Job: outer side plate of a humanoid's left thigh, hip to knee. Quantity: 60 a year.

Origin on the hip pitch shaft; x outward, y back, z up, in mm.

- Hip servo, fixed in the thigh: screw face at x 15.5, M2 threads at y ±10.25, z −8.3 and −29. Between them a gear cover 14 wide stands to x 17.5, from z −8.3 to −34.6. A hip bracket turns on the servo's disc, 20 across, from x 18.75 outward. Its end has a 10.5 radius, but it widens upward: with the thigh raised 100 degrees, its edge crosses the plate down to z −19.2.
- Knee servo, fixed in the shin: shaft along x at y 5.5, z −100. Driven disc: 20 across, four M3 on a 14 circle, face at x 18.75. The servo's corners sweep 15.2 from the shaft. The inner plate's half of a knee cap ends at x −0.4.
- The shin bends back 140 degrees. Two of its screw heads reach x 19.6, 30.8 from the knee shaft.
- A cross-piece to the inner plate: face at x 15.5, M3 at y −10 and 3, z −41. Its front panel lies ahead of y −15.5, from z −36.5 to −75.5.

The knee stalls at 4.9 N·m, all into this plate.

All of the knee's torque enters through this plate, so I print it in PETG with its flat outer face down and the layers running along the thigh. Above z −20 that face is stepped in, so there the print needs support, 3.75 to 5 mm high.

Above z −20 the plate is only 2.5 mm thick, and the hip bracket passes 0.75 mm over it. The two upper screws sit on sunk seats, where 1.25 mm is left, and the bracket passes 0.4 mm over their heads. Below z −20 the plate is 6.25 mm thick, or 3.75 mm over the servo's gear cover. Its inner face then slopes away, to leave 3 mm over the knee disc.

Two tapered windows make a truss of the middle. At the lower window the stall torque becomes a push and a pull of 4.9 / 0.0225 = 218 N in the two edge strips. The narrower is about 7.3 × 3 mm, so it bears 10 MPa.

The knee screws stand in fitted 3.1 mm holes, and a lug gives the disc's rim a stop. A recess 5 mm wide and 1.1 mm deep, inside the rear edge, lets a shin screw head pass at full bend. In front, a flange turns inward as half of a knee cap.

The part in build123d (millimetres):

```python
"""Left thigh outer."""

import functools
import math
from build123d import *

THIGH = 100
KNEE_BACK = 5.5
SERVO_TAIL = 35.1
FACE, DISC_FACE = 15.5, 18.75  # from the middle to the screw faces, and to the outside of the discs
DISC_D = 20
DISC_CIRCLE = 14
GEAR, BACK = 1, -1
HOLE_X = 10.25
NEAR = 8.3
FAR = {GEAR: 29, BACK: 32.75}
STRIP_HALF = 7
STRIP_H = 2
FIT = 0.3
WALL = 2
LEAD_IN = 0.4
SOFT, CORNER_R = 0.5, 1.5  # the rims of plates; the corners at a seam
PLATE = 2.5
CHEEK = 3
CLAMP, FORK = FACE + PLATE, DISC_FACE + CHEEK
DISC_PLAY = 0.15
SEAT_R = 12.5
M2_FIT, M3_FIT = 2.1, 3.1  # drilled in a jig, so that case and disc screws act as dowels and carry the torque in shear
PRONG_HALF, PRONG_TIP, DISC_ROOM = 13, 5.8, 10.9
SEAT, SEAT_HALF, SEAT_L = 1.25, 13.2, 5  # sunk case screws, which a cheek passes over
WINDOW_HALF, WINDOW_FROM, WINDOW_TO = 9, 11.3, 29.5  # over the sockets and the rear cover
CENTRE_HOLE = 7
THICK_WEB = 16.25
M3_CLEAR = 3.4
PILOT = 1.6
TIE_STEP = 10
TIE_BAR, TIE_SLOT, TIE_DEPTH, SADDLE = 3, (3, 3.2), 4.2, (12.5, 7)
SEAM = 0.4
THIGH_FRONT, THIGH_BACK, THIGH_STEP, KNEE_R = 17.5, 13.5, 20, 11
PANEL_TOP, PANEL_END, PANEL_GAP = 36.5, 75.5, 0.6
CAP_END = (-11, -94)
BRIDGE_END = 46.5
TAPER_END = 72
BRIDGE_SCREWS = [(-10, -41), (3, -41)]
THIGH_WINDOWS = [[(-8, -51.5, 1.5), (6.5, -51.5, 1.5), (6.5, -59, 1.5), (-8, -69.5, 1)],
                 [(6.5, -65.5, 1), (8, -85.5, 1.5), (-1, -85.5, 1.5), (-7.5, -76, 1.5)]]
TUNNEL = 3.75  # over a servo's rear cover
KNEE_RELIEF, KNEE_REACH = 0.75, (10.5, 24)  # inner plate only: in a deep crouch it passes over the knee servo's leads
KNEE_STOP = 143  # just past its range the thigh meets the shin; up to there the outer plate passes over a case screw
BUTTRESS = (26, -27.5)  # on the hip bracket; this plate doesn't use it
HEAD_RELIEF = 1.1
HIP_STEP = (40, 6)
SHELF_H = 57
ARM_LANE = 1.5  # for a cable on the arm; this plate doesn't use it
FRONT = Plane.XZ
SIDE = Plane.YZ
CUT = Mode.SUBTRACT
LEFT = 1


def servo_seat(origin, gear, nose):
    return Plane(origin, Vector(nose).cross(Vector(gear)), gear)


def handed(seat, hand, origin=(0, 0, 0)):
    """A seat of the left side, moved by origin, as it lies on that side."""
    flip = lambda v: (hand * v.X, v.Y, v.Z)
    return servo_seat(flip(seat.origin + Vector(origin)), flip(seat.z_dir), flip(seat.y_dir))


LEG_SEAT = servo_seat((0, 0, 0), (1, 0, 0), (0, 0, 1))  # hip pitch and knee
DISC_HOLES = [tuple(Vector(DISC_CIRCLE / 2, 0).rotate(Axis.Z, 90 * k))[:2] for k in range(4)]


def lane(origin, normal, way, turn=0, lift=0):
    """A plane that a limb's cable lies on, running along its y to the limb's end; turned about its normal, and then lifted."""
    return Plane(servo_seat(origin, normal, way).location * Rot(0, 0, turn) * Rot(lift, 0, 0))


def along(seat, reach):
    return Plane(seat.location * Pos(0, reach, 0))


SPLICE_SEATS = {
    "hip": lane((-6, BUTTRESS[0], -21), (0, 1, 0), (-1, 0, 0)),
    "thigh": lane((-FORK, -3.5, -37.5), (-1, 0, 0), (0, 0, -1)),
    "shin": lane((-10.4, 0, -53.3), (1, 0, 0), (0, 0, -1), lift=27),
    "shoulder": lane((32, 22, SHELF_H), (0, 0, 1), (1, 0, 0)),
    "upper arm": lane((ARM_LANE, CLAMP, -24), (0, 1, 0), (0, 0, -1)),
    "forearm": lane((0, FORK - 2, -33), (0, 1, 0), (0, 0, -1), lift=-12),
}
TIE_SEATS = {
    "waist": lane((32.5, 25.5, HIP_STEP[1]), (0, 0, -1), (0, 1, 0), turn=10),
    "hip top": lane((7, BUTTRESS[0], -18.9), (0, 1, 0), (-1, 0, 0), turn=-30),
    "shoulder": lane((48.5, 26.5, SHELF_H), (0, 0, 1), (1, 0, 0), turn=45),
    "arm top": lane((ARM_LANE, CLAMP + 3.3, -8.5), (0, 1, 0), (0, 0, -1), lift=-35),
    "arm foot": lane((0, CLAMP + 3.5, -53.2), (0, 1, 0), (0, 0, -1), lift=10),
    **{f"{place} top": along(SPLICE_SEATS[place], -TIE_STEP) for place in ("thigh", "shin", "forearm")},
    **{f"{place} foot": along(SPLICE_SEATS[place], TIE_STEP) for place in ("hip", "thigh")},
}


class Via(tuple):
    """The middle point of an arc in an outline."""


def outline(plane, corners):
    """A sketch through corners: (u, v) is sharp, (u, v, r) is rounded."""
    points = [corner[:2] for corner in corners]
    with BuildSketch(plane) as sketch:
        with BuildLine():
            for k, corner in enumerate(corners):
                after = (k + 1) % len(corners)
                if isinstance(corner, Via):
                    ThreePointArc(points[k - 1], points[k], points[after])
                elif not isinstance(corners[after], Via):
                    Line(points[k], points[after])
        make_face()
        for u, v, r in (corner for corner in corners if len(corner) == 3 and corner[2]):
            fillet(sketch.vertices().sort_by_distance((u, v, 0))[0], r)
    return sketch.sketch


def rect(u0, u1, v0, v1, r=0):
    return [(u0, v0, r), (u1, v0, r), (u1, v1, r), (u0, v1, r)]


def centred(size, r=0, at=(0, 0)):
    return rect(at[0] - size[0] / 2, at[0] + size[0] / 2, at[1] - size[1] / 2, at[1] + size[1] / 2, r)


def round_end(before, after, r, centre=(0, 0)):
    """An anticlockwise arc about centre, tangent to the lines from before and to after."""
    def touch(point, way):
        du, dv = point[0] - centre[0], point[1] - centre[1]
        return math.atan2(dv, du) + way * math.acos(r / math.hypot(du, dv))

    start = touch(before, 1)
    sweep = (touch(after, -1) - start) % math.tau
    a, b, c = [(centre[0] + r * math.cos(start + sweep * t), centre[1] + r * math.sin(start + sweep * t)) for t in (0, 0.5, 1)]
    return [before, a, Via(b), c, after]


def prism(plane, corners, start, end, mode=Mode.ADD):
    """Extrudes an outline between two heights over its plane."""
    extrude(outline(plane.offset(start), corners), amount=end - start, dir=plane.z_dir, mode=mode)


def rounds(plane, centres, d, start, end, mode=Mode.ADD):
    """Bosses or holes between two heights over a plane."""
    with BuildSketch(plane.offset(start)) as circles:
        with Locations(*centres):
            Circle(d / 2)
    extrude(circles.sketch, amount=end - start, dir=plane.z_dir, mode=mode)


def rim(builder, axis, end):
    """The edges round the outermost flat face along an axis."""
    return builder.faces().filter_by(axis).sort_by(axis)[end].outer_wire().edges()


def case_holes(side):
    return [(x, -y) for y in (NEAR, FAR[side]) for x in (-HOLE_X, HOLE_X)]


def servo_window(seat, side, top, end=None):
    """Room for a servo's disc and for the raised middle of that face, from the face up to top."""
    end = end or (SERVO_TAIL + FIT if side == GEAR else WINDOW_TO)
    rounds(seat, [(0, 0)], 2 * DISC_ROOM, side * FACE, side * top, CUT)
    prism(seat, rect(-STRIP_HALF - FIT, STRIP_HALF + FIT, -end, 0), side * FACE, side * top, CUT)
    if side == BACK:
        prism(seat, rect(-WINDOW_HALF, WINDOW_HALF, -end, -WINDOW_FROM, 0.8), -FACE, -top, CUT)


def face_at(side, play):
    return FACE + (play if side == BACK else 0)


def servo_screw_holes(seat, side, top, sunk_far=False, play=0):
    """Four case screw holes. The seats beside the disc are stepped down, and the prongs lead the servo in."""
    face = face_at(side, play)
    ramp = [(-PRONG_TIP, side * face), (-PRONG_TIP - LEAD_IN, side * face), (-PRONG_TIP, side * (face + LEAD_IN))]
    prism(Plane(seat.origin, seat.y_dir, seat.x_dir), ramp, -SEAT_HALF, SEAT_HALF, CUT)
    rounds(seat, case_holes(side), M2_FIT, side * FACE, side * top, CUT)
    prism(seat, rect(-SEAT_HALF, SEAT_HALF, -NEAR - SEAT_L / 2, 0), side * (face + SEAT), side * top, CUT)
    if sunk_far:
        prism(seat, rect(-SEAT_HALF, SEAT_HALF, -FAR[side] - SEAT_L / 2, 1 + SEAT_L / 2 - FAR[side]), side * (face + SEAT), side * top, CUT)


def disc_holes(seat, *sides, cheek=CHEEK):
    """The servo disc's pattern: four fitted M3 on a 14 circle, and a way to the centre screw."""
    for side in sides:
        rounds(seat, DISC_HOLES, M3_FIT, side * DISC_FACE, side * (DISC_FACE + cheek), CUT)
        rounds(seat, [(0, 0)], CENTRE_HOLE, side * DISC_FACE, side * (DISC_FACE + cheek), CUT)


def polar(r, angle):
    """A point at an angle from the second axis of a sketch."""
    return tuple(Vector(0, r).rotate(Axis.Z, angle))[:2]


def disc_seat(seat, start, end, *sides, reach=SEAT_R):
    """A lug on each cheek that the disc's rim stops against, between two angles from the servo's nose, where its prongs never come."""
    bore, middle = DISC_D / 2 + DISC_PLAY, (start + end) / 2
    for side in sides:
        prism(seat, [polar(bore, start), Via(polar(bore, middle)), polar(bore, end), polar(reach, end), Via(polar(reach, middle)), polar(reach, start)], side * THICK_WEB, side * DISC_FACE)


def tie_slots(seat, saddle=0):
    """Two slots and a passage under the bar between them, for a cable tie; on a saddle of that height, if one is given."""
    if saddle:
        prism(seat, centred(SADDLE), -saddle, 0)
    prism(seat, centred((TIE_BAR + 2 * TIE_SLOT[0], TIE_SLOT[1])), -TIE_DEPTH, -PLATE, CUT)
    for way in (-1, 1):
        prism(seat, centred(TIE_SLOT, at=(way * (TIE_BAR + TIE_SLOT[0]) / 2, 0)), -PLATE, 0, CUT)


@functools.cache
def thigh_half(side):
    rebate, cap = WALL - THIGH_FRONT, (-THIGH_FRONT, -PANEL_END - PANEL_GAP)
    knee = round_end(CAP_END, (THIGH_BACK, -60), KNEE_R, (KNEE_BACK, -THIGH))
    edge = [(-PRONG_HALF, -THIGH_STEP - 2), (rebate, -PANEL_TOP + 3), (rebate, cap[1]), cap, *knee, (THIGH_BACK, -THIGH_STEP), (-PRONG_HALF, -THIGH_STEP)]
    with BuildPart() as half:
        prism(SIDE, edge, side * FACE, side * FORK)
        chamfer([line for line in rim(half, Axis.X, 0 if side == BACK else -1) if line.center().Z < -PANEL_END - PANEL_GAP - FIT or line.center().Y > 0], SOFT)
        thinning = [(0, -BRIDGE_END), (side * FACE, -BRIDGE_END), (side * DISC_FACE, -TAPER_END), (side * DISC_FACE, -2 * THIGH), (0, -2 * THIGH)]
        prism(FRONT, thinning, -2 * THIGH_FRONT, 2 * THIGH_FRONT, CUT)
        prism(SIDE, [(-PRONG_HALF, -THIGH_STEP), (PRONG_HALF, -THIGH_STEP), (PRONG_HALF, -PRONG_TIP, 2), (-PRONG_HALF, -PRONG_TIP, 2)], side * FACE, side * CLAMP)
        prism(SIDE, [cap, CAP_END, (CAP_END[0] + WALL, CAP_END[1] + 0.7), (cap[0] + WALL + 0.25, cap[1])], side * SEAM, side * DISC_FACE)  # knee cap
        fillet(half.edges().filter_by(lambda line: abs(line.center().X) < 2 * SEAM and line.length < 2 * WALL), CORNER_R)
        for window in THIGH_WINDOWS:
            prism(SIDE, window, side * FACE, side * FORK, CUT)
        servo_window(LEG_SEAT, side, FORK, THIGH_STEP)
        servo_window(LEG_SEAT, side, FACE + (STRIP_H + 0.5 if side == GEAR else TUNNEL))
        servo_screw_holes(LEG_SEAT, side, FORK)
        rounds(LEG_SEAT, case_holes(-side)[2:], PILOT, side * FACE, side * FORK, CUT)  # spare holes, at the other face's spacing
        knee_seat = handed(LEG_SEAT, LEFT, (0, KNEE_BACK, -THIGH))
        if side == BACK:
            for place in ("thigh top", "thigh foot"):  # inner plate only: the leg's cable and its splice lie on it, and pass none of its windows
                tie_slots(TIE_SEATS[place])
            near, far = KNEE_REACH
            prism(knee_seat, [(0, near), Via((near * 0.6, near * 0.8)), (near, 0), (far, 0), (far, far), (0, far)], -DISC_FACE, -DISC_FACE - KNEE_RELIEF, CUT)
        else:
            rounds(knee_seat.rotated((KNEE_STOP, 0, 0)), case_holes(GEAR)[-1:], SEAT_L, FACE, DISC_FACE + HEAD_RELIEF, CUT)
        disc_seat(knee_seat, 30, 75, side)
        rounds(SIDE, BRIDGE_SCREWS, M3_CLEAR, side * FACE, side * FORK, CUT)
        disc_holes(knee_seat, side)
    return half.part


result = thigh_half(GEAR)
```
